- Screens a body of eight RJ45 ports and joins each plug's metal shell to earth. Needed: 60,000 a year.
- Datum: body's middle x, panel face y, board top z (mm).
- Body: 127.2 wide, 13.4 high, y 0.2–18.5. Nubs on its ends, 0.4 high, at y 7–8.5, z 5.2–8.2.
- Ports at pitch 15.9. Each opening is 12 wide over z 3–10, then 6.3 to z 11.3 and 4.06 to z 12.4. Recesses beside the mouth, to ±7.1 from its middle, z 4.8–8.2, y 5.8, are free for springs.
- Plug shell: 11.68 wide.
- Board: 1.6 thick, earthed 1.3 holes at x ±63.7, y 4.5 and 15.5.
- Panel window: 128.4 × 14.2, from z −0.3.
- Earthed sheet above: z 14.3 up to y 11, z 15.2 behind y 11.2.

The shield must be wall and spring at once, in one thickness. Hard-rolled brass, 0.2 mm, does both and solders well; nickel keeps its contact faces clean. A progressive die makes it.

- **Shell:** front, roof and two ends, 127.6 wide, which leaves 0.4 a side in the window. The upper corners stay open, so nothing has to be drawn.
- **Openings** stand back at least 0.1 from the mouths, so that a plug meets plastic and not a sheet edge.
- **Fingers:** two a port, 2.6 wide, bend into the recesses. Their crests stand about 0.2 inside the plug's shell on each side and wipe it.
- **Leaves:** seven in the roof press on the front sheet above and two on the rear one. Each slopes down again at its end, as a lead-in. Formed with their crests just at the sheets, they would touch without force. So they are formed, and drawn, 3° higher at the root: the free crests stand about 0.47 mm above the front sheet's underside and 0.34 mm above the rear one's, and once pressed down to the sheets they bear with about 0.6 N and 0.9 N each.
- **Fixing:** windows in the ends snap over the nubs, and four 1 mm legs are soldered into the board.

CAD program (FreeCAD, mm):

```python
"""Jack shield."""

import math

import FreeCAD as App
import Part
from FreeCAD import Vector

HEIGHT = 21.4
PLATE_T = 1.5
PORT_PITCH = 15.9
PORTS = [PORT_PITCH * (i - 3.5) for i in range(8)]
WEBS = [x + PORT_PITCH / 2 for x in PORTS[:-1]]
TRAY_T = 1
FLOOR_Z = PLATE_T + TRAY_T
BOSS_H = 1.5
COVER_T = 0.6
BOARD_T = 1.6
BOARD_Z = FLOOR_Z + BOSS_H + BOARD_T
TAIL = BOARD_T + 0.7
JACK_L, JACK_H = len(PORTS) * PORT_PITCH, 13.4
JACK_D = 18.5
MOUTH_W, MOUTH_H, MOUTH_Z = 11.9, 6.8, 3.1
MOUTH_TOP = MOUTH_Z + MOUTH_H
LATCH_W, LATCH_TOP, KEY_W, KEY_TOP = 6.3, 11.3, 4.06, 12.4
STOP_Y = 8.5
NUB_L = 1.5
NUB_W = 3
SHIELD_T, SHIELD_R = 0.2, 0.2
SHIELD_SILL = 2.4
SHIELD_MARGIN = 0.15  # its edges stand back from the mouth
FINGER_X, FINGER_W, FINGER_Z, FINGER_ROOT, FINGER_SLIT = 6.1, 2.6, 6.5, 7.1, 0.4
FINGER_CREST, FINGER_L = (5.75, 4.3), 5.2  # its crest wipes the plug's shell, 11.68 wide
LEAF_W = 5
LEAF_TAIL = 2
LEAF_FREE = 3  # degrees by which a free leaf stands higher than a pressed one
LEG_W, LEG_Y = 1, (4.5, 15.5)
END_TOP, ROOF_L = JACK_H - 0.4, JACK_L - 0.8  # its corners stay open


def mirrored(points):
    """A line that is symmetric about x = 0, from its right half."""
    return [(-x, *rest) for x, *rest in reversed(points)] + points


def across(width, middle=0):
    return middle - width / 2, middle + width / 2


SHIELD_Y, ROOF_MID, END_X = SHIELD_T / 2, JACK_H + SHIELD_T / 2, (JACK_L + SHIELD_T) / 2
ROOF_LINE = [(SHIELD_Y, 0), (SHIELD_Y, ROOF_MID), (JACK_D, ROOF_MID)]
END_LINE = mirrored([(END_X, SHIELD_Y), (END_X, JACK_D)])
FINGER_LINE = [(FINGER_ROOT, SHIELD_Y), (FINGER_X, SHIELD_Y), FINGER_CREST, (FINGER_X, FINGER_L)]


def leaf_line(root, crest, sheet):
    """Out of the shield's roof, up past the underside of a sheet of the case, and down again as a lead-in. Drawn free: the pressed leaf, turned up about its root."""
    rise = HEIGHT - sheet - BOARD_Z - JACK_H - SHIELD_T
    pressed = [(crest - root, rise), (crest - root + LEAF_TAIL, 0.3 * rise)]  # from the root
    c, s = math.cos(math.radians(LEAF_FREE)), math.sin(math.radians(LEAF_FREE))
    return [(root - 0.5, ROOF_MID), (root, ROOF_MID), *[(root + y * c - z * s, ROOF_MID + y * s + z * c) for y, z in pressed]]


LEAVES = [(WEBS, leaf_line(1.2, 10.2, PLATE_T)), (PORTS[::7], leaf_line(8.8, 15.8, COVER_T))]
MOUTH_CORNERS = [(KEY_W, KEY_TOP), (KEY_W, LATCH_TOP), (LATCH_W, LATCH_TOP), (LATCH_W, MOUTH_TOP), (MOUTH_W, MOUTH_TOP)]
OPENING = mirrored([(width / 2 + SHIELD_MARGIN, z + SHIELD_MARGIN) for width, z in MOUTH_CORNERS] + [(MOUTH_W / 2 + SHIELD_MARGIN, SHIELD_SILL)])
NUB_WINDOW = (STOP_Y - NUB_L - 0.2, STOP_Y + 0.25), across(NUB_W + 0.5, JACK_H / 2)
LEGS = [(side * END_X, y) for side in (-1, 1) for y in LEG_Y]


def draw_side(points):
    """Straight pieces joined by arcs; each arc has a start, a middle and an end."""
    edges = [Part.LineSegment(points[0], points[1])]
    for i in range(1, len(points) - 1, 3):
        edges.append(Part.Arc(points[i], points[i + 1], points[i + 2]))
        edges.append(Part.LineSegment(points[i + 2], points[i + 3]))
    return edges


def bent(line, thickness, radius, z):
    """A bent strip between two values of z, from its middle line and the inside radius of its bends."""
    points = [Vector(x, y, z[0]) for x, y in line]
    ways = [(b - a).normalize() for a, b in zip(points, points[1:])]
    middle_radius = radius + thickness / 2
    path = [(points[0], ways[0])]
    for corner, before, after in zip(points[1:-1], ways, ways[1:]):
        half_turn = before.getAngle(after) / 2
        setback = middle_radius * math.tan(half_turn)
        inset = middle_radius / math.cos(half_turn) - middle_radius
        path += [
            (corner - before * setback, before),
            (corner + (after - before).normalize() * inset, (before + after).normalize()),
            (corner + after * setback, after),
        ]
    path.append((points[-1], ways[-1]))

    left, right = [], []
    for point, way in path:
        normal = Vector(-way.y, way.x, 0) * (thickness / 2)
        left.append(point + normal)
        right.append(point - normal)
    right.reverse()

    edges = draw_side(left) + [Part.LineSegment(left[-1], right[0])]
    edges += draw_side(right) + [Part.LineSegment(right[-1], left[0])]
    section = Part.Face(Part.Wire([edge.toShape() for edge in edges]))
    return section.extrude(Vector(0, 0, z[1] - z[0]))


def upright(shape):
    """Turn a shape so that its x, y and z run along y, z and x."""
    return shape.rotated(Vector(0, 0, 0), Vector(1, 1, 1), 120)


def span(x, y, z):
    """A box between two values of x, y and z."""
    size = [b - a for a, b in (x, y, z)]
    return Part.makeBox(*size, Vector(x[0], y[0], z[0]))


roof = upright(bent(ROOF_LINE, SHIELD_T, SHIELD_R, across(ROOF_L)))
shield = roof.fuse(bent(END_LINE, SHIELD_T, SHIELD_R, (0, END_TOP)))
cuts = [span(across(JACK_L + 1), *NUB_WINDOW)]

leg = span(across(SHIELD_T), across(LEG_W), (-TAIL, 0))
additions = [leg.translated(Vector(x, y, 0)) for x, y in LEGS]

opening = Part.makePolygon([Vector(x, 0, z) for x, z in OPENING + OPENING[:1]])
mouth = Part.Face(opening).extrude(Vector(0, SHIELD_T, 0))
mouth = mouth.fuse(span(across(2 * FINGER_ROOT), (0, SHIELD_T), across(FINGER_W + 2 * FINGER_SLIT, FINGER_Z)))
finger = bent(FINGER_LINE, SHIELD_T, SHIELD_R, across(FINGER_W, FINGER_Z))
other_finger = finger.mirror(Vector(0, 0, 0), Vector(1, 0, 0))
for x in PORTS:
    cuts.append(mouth.translated(Vector(x, 0, 0)))
    additions.append(finger.translated(Vector(x, 0, 0)))
    additions.append(other_finger.translated(Vector(x, 0, 0)))

for places, line in LEAVES:
    leaf = upright(bent(line, SHIELD_T, SHIELD_R, across(LEAF_W)))
    slot = span(across(LEAF_W + 2 * FINGER_SLIT), (line[0][0], line[-1][0] + 2 * FINGER_SLIT), across(1, ROOF_MID))
    for x in places:
        cuts.append(slot.translated(Vector(x, 0, 0)))
        additions.append(leaf.translated(Vector(x, 0, 0)))

result = shield.cut(cuts).multiFuse(additions).removeSplitter()
Part.show(result)
```
